The long side of a sealed, oil-filled transformer tank has an opening 748 mm wide and 520 mm high, framed by 4 mm steel plate that reaches at least 50 mm beyond it. We need the wall that closes it from outside. It must pass about 970 W from the oil to still air, with the oil less than 60 K above the air. It must also give way as the oil expands and shrinks, by 3.9 litres each way, because the tank has no other room for it. The relief valve opens at 25 kPa, and the finished tank is proved at 32 kPa. The wall may stand out up to 300 mm. It lives outdoors, and 1,200 are made a year.

Cooling and breathing both call for a large, thin surface, so I fold one sheet of 1.2 mm S235 into hollow fins. Folding from coil leaves no seam along a fin; only its two ends are welded shut.

Sixteen fins, 210 mm deep and 520 mm high, give 16 × 2 × 0.21 × 0.52 = 3.5 m², or 280 W/m². At 45 mm pitch the air has 35.6 mm between them.

Each fin must swallow 3.9/16 = 0.24 litres. Spread over its side that is a mean change of 2.2 mm in width. I make the oil gap 7 mm, so a fin can also close by that much in the cold and keep a way for the oil.

The folded wall is 764.4 × 530 mm. It laps the frame by 8.2 mm at the sides and 5 mm at top and bottom for the weld. The fins' fatigue life is to be shown by a pressure-cycle test.

The model, in CadQuery:

```python
"""Long fin wall."""

import cadquery as cq

FIN_PITCH = 45
FIN_DEPTH = 210
FIN_H = 520
FIN_SHEET, FIN_GAP, FIN_NOSE, FIN_LAP = 1.2, 7, 2.5, 5
FIN_W = FIN_GAP + 2 * FIN_SHEET
LONG_FINS = 16
LONG_MARGIN = 40
count = LONG_FINS
margin = LONG_MARGIN

fins = (
    cq.Workplane("XY", origin=(0, FIN_DEPTH / 2, FIN_LAP))
    .rarray(FIN_PITCH, 1, count, 1)
    .rect(FIN_W, FIN_DEPTH)
    .extrude(FIN_H)
    .edges("|Z").edges(">Y")
    .fillet(FIN_NOSE)
)

wall = cq.Workplane("XY").box(
    (count - 1) * FIN_PITCH + FIN_W + 2 * margin,
    FIN_SHEET,
    FIN_H + 2 * FIN_LAP,
    centered=(True, False, False),
)

hollows = (
    cq.Workplane("XY", origin=(0, (FIN_DEPTH - FIN_SHEET) / 2, FIN_LAP + FIN_SHEET))
    .rarray(FIN_PITCH, 1, count, 1)
    .rect(FIN_GAP, FIN_DEPTH - FIN_SHEET)
    .extrude(FIN_H - 2 * FIN_SHEET)
    .edges("|Z").edges(">Y")
    .fillet(FIN_NOSE - FIN_SHEET)
)

result = wall.union(fins).cut(hollows)
```
